- Insulated tub of a one-hand cooler, at least 16 L. Heights (z) are from the ground, x and y from the centre, hinge side −y.
- Lid: 5.5 mm hinge pins at y −151.5, z 296; its 27 mm knuckles fill x ±50 to ±146. Its seal lands at z 301 on a 414 × 240 mm loop.
- Handle: M8 brass inserts, 18 × 24 mm, faces at x ±247, z 235; 250 N upward on each.
- Latch keepers: M5 inserts, 10 × 16 mm, at x ±130, y 147, z 279; a 4.8 mm peg 19 mm below each.
- Drain: M24 brass socket, 32 × 18 mm, face at x 226, z 52.
- Four feet with 16.4 mm stems, on 364 × 216 mm, under a base at z 3.
- Wire basket, 191 × 223 mm over its rim, hangs at z 283; a 4 mm board stands across the middle.
- A 1,000 N sitter; salt and sun.
- 5,000 a year.

Insulation, a sitter and five brass inserts all want a thick, closed wall. I rotomould it in polyethylene as one double skin, 3.2 mm thick, round the inserts and a rod for the hinge bores, and leave the space between for foam. Below the rim band the plain walls are 43 to 52 mm thick.

Below the band the outside has 1.5° of draft, and the ice room 2°. A 6 mm deep arch behind and 5 mm channels in front break up the large faces. Three knuckles of 27 mm diameter take the pins in 5.45 mm bores, each lined by its own skin.

An 11 mm ledge at z 283 carries the basket, and a 7 mm groove holds the board. The peg sockets are slots, 7 × 5.5 mm, because the shell's shrinkage varies. The drain bore is 20 mm and falls outward. The four 16 mm foot holes are drilled afterwards, and serve for foaming first.

The part in build123d (millimetres):

```python
"""Body."""

from functools import cache
from math import radians, tan
from build123d import *

SKIN, EDGE_R, BLEND_R, INNER_R = 3.2, 4, 2.5, 2
LENGTH, CORNER_R = 490, 42
WIDTH = 330
BASE_Z, NECK_Z, BAND_Z, RIM_Z, TOP_Z = 3, 254, 263, 301, 363
NECK_SLOPE = 57
DRAFT = 1.5
BASE_R = 14
RAISED_L = 336
RAISED_H = 2.5
ARCH_FOOT, ARCH_HEAD, ARCH_SIDE, ARCH_TOP, ARCH_R, ARCH_DEPTH = 163, 136, 106, 117, 22, 6
BODY_SEAM_Z = 275
SEAM_END = 120
SEAM_R = 3
SEAM_H = 0.15
WELL_L, WELL_W, WELL_R, WELL_DRAFT, FLOOR_Z = 378, 204, 25, 2, 46  # 18.7 L to the rim
LEDGE, LEDGE_Z, LEDGE_R = 11, 283, 6
SLOT_W, SLOT_DEPTH, SLOT_Z = 7, 5, FLOOR_Z - 5  # divider grooves
KNUCKLE_R = 13.5
KNUCKLE_L, HINGE_END, KNUCKLE_PLAY = 98, 198, 1.5
HINGE_Y, HINGE_Z, COVE_R = KNUCKLE_R - WIDTH / 2, 296, KNUCKLE_R + 2
COVE_IN, COVE_OUT = (KNUCKLE_L - KNUCKLE_PLAY) / 2, (3 * KNUCKLE_L + KNUCKLE_PLAY) / 2
PIN_TIGHT = 5.45
LATCH_X = 130
CHANNEL_W, CHANNEL_DEPTH = 110, 5
KEEPER_Z = 268
KEEPER_H = 22
PEG_AT = -8
PEG_DEPTH = 7
PEG_SLOT_L, PEG_SLOT_W = 7, 5.5  # the peg's socket is a slot in line with the screw, to take up the shell's shrinkage
TUBE_D = 14.287
LEG_X = 261
PIVOT_Z = 235
PAD_X = 243.5
STRAP_T = 3.42
BUSH_T = 3.3
STRAP_X = LEG_X - TUBE_D / 2 - STRAP_T
BOSS_X, BOSS_D = STRAP_X - BUSH_T, 34  # flush with the insert; the shell shrinks 6 a side, which frees it from the mould
PIVOT_INSERT, KEEPER_INSERT, DRAIN_SOCKET = (8, 18, 24, 17), (5, 10, 16, 12), (24, 32, 18, 18)
DRAIN_Z = 52
DRAIN_BORE = 20
DRAIN_RUN = 90
FOOT_HOLE = 16
FOOT_STEM = 9
FOOT_PITCH = (364, 216)
OVERHANG = (BAND_Z - NECK_Z) * tan(radians(NECK_SLOPE))
SIDES = (-1, 1)


def rear_wall(z, depth=0):
    """The plane of the tub's drafted rear wall at height z, moved in by depth."""
    y = WIDTH / 2 - OVERHANG - (NECK_Z - z) * tan(radians(DRAFT))
    return Pos(0, -y, z) * Rot(90 + DRAFT, 0, 0) * Pos(0, 0, -depth)


def front_wall(z, depth=0):
    return Rot(0, 0, 180) * rear_wall(z, depth)


def on_end(side, x, y, z):
    """A place whose z axis points out of that end of the cooler."""
    return Pos(side * x, y, z) * Rot(0, side * 90, 0)


def on_pivots(x):
    return [on_end(side, x, 0, PIVOT_Z) for side in SIDES]


def both_ends(start, end):
    return [(start, end), (-end, -start)]


COVES = both_ends(COVE_IN, COVE_OUT) + both_ends(HINGE_END, LENGTH)
KEEPERS = [front_wall(KEEPER_Z, CHANNEL_DEPTH) * Pos(side * LATCH_X, 0) for side in SIDES]
KEEPER_HOLES = [keeper * Pos(0, KEEPER_H / 2) for keeper in KEEPERS]
DRAIN = Pos((LENGTH - WIDTH) / 2, 0, 0) * Rot(0, 0, 90) * rear_wall(DRAIN_Z)  # square to the end wall, so it falls outward
FEET = [Pos(0, 0, BASE_Z) * place for place in GridLocations(*FOOT_PITCH, 2, 2)]
INSERTS = {PIVOT_INSERT: on_pivots(BOSS_X), KEEPER_INSERT: KEEPER_HOLES, DRAIN_SOCKET: [DRAIN]}
DOWN = (Align.CENTER, Align.CENTER, Align.MAX)
BODY_HOLES = [(foot * Rot(180, 0, 0), FOOT_HOLE, FOOT_STEM + 1) for foot in FEET]


def bottom(part):
    return part.faces().sort_by(Axis.Z)[0]


def grown(solid, amount):
    return offset(solid, amount, mode=Mode.PRIVATE)


def sharp_edges(part):
    beside = {}
    for face in part.faces():
        for edge in face.edges():
            beside.setdefault(edge, []).append(face)
    return ShapeList(edge for edge, faces in beside.items()
                     if len(faces) == 2 and faces[0].normal_at(edge @ 0.5).dot(faces[1].normal_at(edge @ 0.5)) < 0.995)


def blended(solid, radius=INNER_R):
    """The powder leaves no sharp corner."""
    return solid.fillet(radius, sharp_edges(solid))


def recess(sketch, depth, slope, radius):
    """A cutter that sinks from a sketch's faces, with sloping sides and a blended floor."""
    with BuildPart() as cutter:
        extrude(sketch, -depth, taper=slope)
        fillet(cutter.edges().group_by(Axis((0, 0, 0), sketch.faces()[0].normal_at()))[0], radius)
    return cutter.part


def notches(sketch, spans):
    """Cutters of one side profile between pairs of x, with blended ends."""
    with BuildPart() as cutter:
        for start, end in spans:
            extrude(sketch.moved(Pos(start, 0, 0)), end - start)
        fillet(cutter.faces().filter_by(Axis.X).edges(), BLEND_R)
    return cutter.part


def mirrored(half):
    return half + [(-x, z) for x, z in half[::-1]]


def drill(diameter, depth):
    """A drilled hole along -z, with its point."""
    r = diameter / 2
    with BuildPart() as hole:
        with BuildSketch(Plane.XZ):
            Polygon((0, 1), (0, -depth - 0.6 * r), (r, -depth), (r, 1), align=None)
        revolve(axis=Axis.Z)
    return hole.part


def drills(holes):
    return [place * drill(*sizes) for place, *sizes in holes]


def seam(z, end):
    """The bead that a joint of the mould leaves round the back, and forward to y = end."""
    inset = SEAM_R - SEAM_H
    x, y = LENGTH / 2 - inset, WIDTH / 2 - inset
    with BuildPart() as bead:
        with BuildLine(Plane.XY.offset(z)):
            FilletPolyline(*mirrored([(x, end), (x, -y)]), radius=CORNER_R - inset)
        with BuildSketch(Plane.XZ.offset(-end)), Locations((x, z)):
            Circle(SEAM_R)
        sweep()
    return bead.part


def hinge_core(diameter):
    """The rod that moulds the knuckles' bores"""
    return on_end(1, -LENGTH / 2, HINGE_Y, HINGE_Z) * Solid.make_cylinder(diameter / 2, LENGTH)


def sleeved(room, bore):
    """The skin round the core rod is a closed sleeve through each knuckle"""
    return blended(room - hinge_core(bore + 2 * SKIN), 1.5)


def tub():
    """The rim band, neck and tapered tub, with a pad for each handle pivot."""
    with BuildPart() as pad:
        with BuildSketch(Plane.YZ.offset(PAD_X - 21)), Locations((0, PIVOT_Z + 25)):
            SlotCenterToCenter(50, 76, rotation=90)
        extrude(amount=21, taper=35)
        fillet(pad.faces().sort_by(Axis.X)[-1].edges(), 6)
        with BuildSketch(Plane.YZ.offset(BOSS_X)), Locations((0, PIVOT_Z)):
            Circle(BOSS_D / 2)
        extrude(amount=PAD_X - BOSS_X, taper=-35)
    with BuildPart() as block:
        with BuildSketch(Plane.XY.offset(BAND_Z)):
            RectangleRounded(LENGTH, WIDTH, CORNER_R)
        extrude(amount=TOP_Z - BAND_Z)
        extrude(bottom(block), BAND_Z - NECK_Z, taper=NECK_SLOPE)
        extrude(bottom(block), NECK_Z - BASE_Z, taper=DRAFT)
        with BuildSketch(Plane.XZ), Locations((0, BASE_Z)):  # the floor is raised between two runners
            Trapezoid(RAISED_L, RAISED_H, 15, align=(Align.CENTER, Align.MIN))
        extrude(amount=WIDTH, both=True, mode=Mode.SUBTRACT)
        fillet(block.edges().filter_by(Axis.Y).filter_by_position(Axis.X, -RAISED_L / 2 - 1, RAISED_L / 2 + 1), 25)
        fillet(sharp_edges(block).filter_by_position(Axis.Z, 0, BASE_R), BASE_R)
        fillet(block.edges().filter_by_position(Axis.Z, NECK_Z - 1, BAND_Z + 1).filter_by(Plane.XY), 6)
        add([pad.part, pad.part.rotate(Axis.Z, 180)])
        fillet(sharp_edges(block).filter_by_position(Axis.Z, 0, RIM_Z), 3)
    return block.part


def well():
    """The ice room, with a ledge for the basket"""
    with BuildPart() as room:
        with BuildSketch(Plane.XY.offset(LEDGE_Z)):
            RectangleRounded(WELL_L, WELL_W, WELL_R)
        extrude(amount=FLOOR_Z - LEDGE_Z, taper=WELL_DRAFT)
        fillet(bottom(room).edges(), 13)
        with BuildSketch(Plane.XY.offset(LEDGE_Z)):
            RectangleRounded(WELL_L + 2 * LEDGE, WELL_W + 2 * LEDGE, WELL_R + LEDGE)
        extrude(amount=30, taper=-WELL_DRAFT)
        fillet(room.faces().filter_by(Axis.Z).sort_by(Axis.Z)[1].inner_wires()[0].edges(), LEDGE_R)
        fillet(room.faces().filter_by(Axis.Z).sort_by(Axis.Z)[1].outer_wire().edges(), 3)
    return room.part


def slot_width(z):
    return WELL_W + 2 * SLOT_DEPTH - 2 * (LEDGE_Z - z) * tan(radians(WELL_DRAFT))


def divider_groove():
    with BuildSketch(Plane.YZ) as outline:
        Polygon(*mirrored([(slot_width(SLOT_Z) / 2, SLOT_Z), (slot_width(RIM_Z) / 2, RIM_Z)]), align=None)
        fillet(outline.vertices().group_by(Axis.Y)[0], 15)
        fillet(outline.vertices().group_by(Axis.Y)[-1], 3)
    return notches(outline.sketch, [(-SLOT_W / 2, SLOT_W / 2)])


@cache
def body_surfaces():
    """The outside of the body's skin, and the room within that skin."""
    with BuildSketch(Plane.YZ) as cove, Locations((HINGE_Y + COVE_R, HINGE_Z - COVE_R)):
        RectangleRounded(70, 70, COVE_R, align=(Align.MAX, Align.MIN))
    with BuildSketch(rear_wall(0, -1)) as arch:
        with BuildLine():
            flare = (ARCH_FOOT - ARCH_HEAD) / ARCH_SIDE
            Polyline((-ARCH_HEAD, ARCH_SIDE), (-ARCH_FOOT - 30 * flare, -30), (ARCH_FOOT + 30 * flare, -30), (ARCH_HEAD, ARCH_SIDE))
            ThreePointArc((ARCH_HEAD, ARCH_SIDE), (0, ARCH_TOP), (-ARCH_HEAD, ARCH_SIDE))
        make_face()
        fillet(arch.vertices().group_by(Axis.Y)[-1], ARCH_R)
    with BuildSketch(front_wall(RIM_Z / 2, -20)) as channels, GridLocations(2 * LATCH_X, 0, 2, 1):
        Rectangle(CHANNEL_W, RIM_Z + 100)
    with BuildSketch(-Plane.XY.offset(BASE_Z + RAISED_H - 1)) as floor_pan:
        RectangleRounded(260, 160, 30)
    with BuildPart() as body:
        add(tub())
        add(recess(arch.sketch, ARCH_DEPTH + 1, 45, 5), mode=Mode.SUBTRACT)
        fillet(sharp_edges(body).filter_by_position(Axis.Z, 0, NECK_Z), 8)
        with BuildSketch(Plane.YZ) as side:  # the rim, with the knuckles as one bar
            with Locations((-WIDTH / 2, 0)):
                Rectangle(WIDTH, HINGE_Z, align=Align.MIN)
            with Locations((HINGE_Y, 0)):
                Rectangle(WIDTH, RIM_Z, align=Align.MIN)
            with Locations((HINGE_Y, HINGE_Z)):
                Circle(KNUCKLE_R)
            fillet(side.vertices().sort_by_distance((HINGE_Y + KNUCKLE_R, RIM_Z))[0], BLEND_R)
        extrude(amount=LENGTH, both=True, mode=Mode.INTERSECT)
        add([notches(cove.sketch, COVES), well(), recess(floor_pan.sketch, 5, 45, 5)], mode=Mode.SUBTRACT)
        add(recess(channels.sketch, CHANNEL_DEPTH + 20, 30, 5), mode=Mode.SUBTRACT)
        room = blended(grown(body.part, -SKIN))
        fillet(sharp_edges(body), EDGE_R)
    return blended(body.part - divider_groove()) + seam(BODY_SEAM_Z, SEAM_END), blended(room - grown(divider_groove(), SKIN))


def loose_cores(grow=0):
    """What is bolted into the body's mould and coated with skin: the inserts, and the cores of the drain and the pegs' blind sockets"""
    with BuildPart() as drain:
        Cylinder(DRAIN_BORE / 2 + grow, DRAIN_RUN, align=DOWN)
        with Locations((0, 0, -DRAIN_RUN)):
            Sphere(DRAIN_BORE / 2 + grow)
    with BuildPart() as peg:
        with BuildSketch():
            SlotOverall(PEG_SLOT_L + 2 * grow, PEG_SLOT_W + 2 * grow, rotation=90)
        extrude(amount=-PEG_DEPTH - grow)
        fillet(bottom(peg).edges(), 1 + grow)
    inserts = [place * (grown(insert_blank(size, False), grow) if grow else insert_blank(size))
               for size, places in INSERTS.items() for place in places]
    return [DRAIN * drain.part, *inserts, *[keeper * Pos(0, PEG_AT) * peg.part for keeper in KEEPERS]]


@cache
def body_room():
    return sleeved(blended(body_surfaces()[1] - loose_cores(SKIN)), PIN_TIGHT)


def insert_blank(size, grooved=True):
    """Knurled against turning, with a groove against pulling out; the knurl is drawn plain"""
    _, diameter, length, _ = size
    with BuildPart() as blank:
        Cylinder(diameter / 2, length, align=DOWN)
        fillet(bottom(blank).edges(), 3)
        if grooved:
            with BuildSketch(Plane.XZ), Locations((diameter / 2, -length / 2)):
                Rectangle(2, 2)
            revolve(axis=Axis.Z, mode=Mode.SUBTRACT)
    return blank.part


with BuildPart() as body:
    add(body_surfaces()[0])
    add([*loose_cores(), hinge_core(PIN_TIGHT)], mode=Mode.SUBTRACT)
    add(body_room(), mode=Mode.SUBTRACT)
    add(drills(BODY_HOLES), mode=Mode.SUBTRACT)

result = body.part
```
